- Upper plate of a drone's motor pod: the motor stands on it.
- Datum: the motor's axis; x outward along the arm, mm.
- Motor: 45 base with four M3 threads on a 25 circle, at 45° to the arm. Thrust 36 N upward, torque 0.8 N m.
- Its three leads leave outward in a flat sleeve 11 wide that ends at x = 33. They must get below the plate from there.
- Two tube clamps underneath, centred at x = -84 and -36, each 7 long, 39.4 wide and 30 high, with M3 bolts at y = ±16. Each has a hole for a 2 mm pin on top, on the centreline; the pin in the outer one keeps the tube from turning.
- Nose cap underneath, x = 29 to 61, M3 bolts at (43, ±16). Cover underneath, x = -90 to -30. Both are 43 wide, but the cover dips to 41 from x = -76 to -44, and the cap's outer corners are rounded at 16.
- A second plate, 30 below, is held by the same bolts.
- Showers; a warm speed controller, potted, sits inside under the motor, where the pod's sides are open.
- 180 per year.

This plate carries the motor out past its clamps, so I check it as if it worked alone. At the nearer bolt line, the section less its holes gives 36 x 36 / 22.3 = 58 MPa in 2 mm phenolic laminate. That is strong enough but flexible. The lower plate helps through the nose bolts, and how much the motor tilts is to be tested.

Routing from sheet suits a flat part with a curved outline. It follows the cover and cap at 43 mm wide, and at 41 mm along the cover's dip, narrows to about 38 mm between them and the motor, and swells to about 46 mm at the motor's axis, so the whole base is supported.

The leads dive through a 9 x 17 mm slot at x = 44, between the nose bolts, with 5.9 mm of plate left beside each bolt hole. A curved slot 3.5 mm wide vents the space between the clamps. The outer clamp closes that space off from the speed controller, which gets its air through the pod's open sides. There is a 10 mm hole under the motor's centre, and a 3.2 mm hole on the centreline over each clamp.

The model, in build123d:

```python
"""Motor plate."""

import math
from build123d import *

def sin(angle):
    return math.sin(math.radians(angle))


def cos(angle):
    return math.cos(math.radians(angle))


def circle_of(diameter, count, start=0):
    return [(diameter / 2 * cos(start + 360 * k / count), diameter / 2 * sin(start + 360 * k / count)) for k in range(count)]


M3_CLEAR = 3.2
PLATE = 2
PLATE_CORNER = 3
POD_W = 43
POD_IN = -90
POD_WAIST = 18.5
POD_BULGE = 24
COVER_END = -30
COVER_BAND = 11
COVER_RAMP = 3
COVER_DIP = 1
CAP_START = 29
CAP_END = 61
CAP_CORNER = 16
CLAMP_XS, CAP_X, BOLT_Y = (-84, -36), 43, 16
POD_BOLTS = [(x, y) for x in (*CLAMP_XS, CAP_X) for y in (-BOLT_Y, BOLT_Y)]
VENT_X, VENT_R, VENT_ARC, VENT_W = -72, 18, 60, 3.5
LEAD_SLOT_X, LEAD_SLOT = 44, (9, 17)
MOTOR_PCD = 25
MOTOR_CENTRE_HOLE = 10
MOTOR_HOLES = circle_of(MOTOR_PCD, 4, 45)
CUT = Mode.SUBTRACT


def pod_outline():
    w, dip = POD_W / 2, POD_W / 2 - COVER_DIP
    half = [(POD_IN, w), (POD_IN + COVER_BAND, w), (POD_IN + COVER_BAND + COVER_RAMP, dip), (COVER_END - COVER_BAND - COVER_RAMP, dip), (COVER_END - COVER_BAND, w),
            (COVER_END, w), (-POD_WAIST, POD_WAIST), (0, POD_BULGE), (POD_WAIST, POD_WAIST), (CAP_START, w), (CAP_END, w)]
    with BuildSketch() as sketch:
        Polygon(*[(x, -y) for x, y in half], *half[::-1], align=None)
        fillet(sketch.vertices().group_by(Axis.X)[-1], CAP_CORNER)
        fillet(sketch.vertices().filter_by_position(Axis.X, -1, 1), POD_BULGE)
        fillet(sketch.vertices().filter_by(lambda v: abs(abs(v.X) - POD_WAIST) < 0.01), CAP_CORNER / 2)
        fillet(sketch.vertices().filter_by_position(Axis.X, POD_IN - 1, COVER_END + 1), PLATE_CORNER)
    return sketch.sketch


with BuildPart() as plate:
    with BuildSketch():
        add(pod_outline())
        with Locations((LEAD_SLOT_X, 0)):
            RectangleRounded(*LEAD_SLOT, 2, mode=CUT)
        with BuildLine(mode=Mode.PRIVATE) as vent:
            CenterArc((VENT_X + VENT_R, 0), VENT_R, 180 - VENT_ARC / 2, VENT_ARC)
        SlotArc(vent.edge(), VENT_W, mode=CUT)
    extrude(amount=PLATE)
    with Locations(POD_BOLTS + MOTOR_HOLES + [(x, 0) for x in CLAMP_XS]):
        Hole(M3_CLEAR / 2)
    Hole(MOTOR_CENTRE_HOLE / 2)

result = plate.part
```
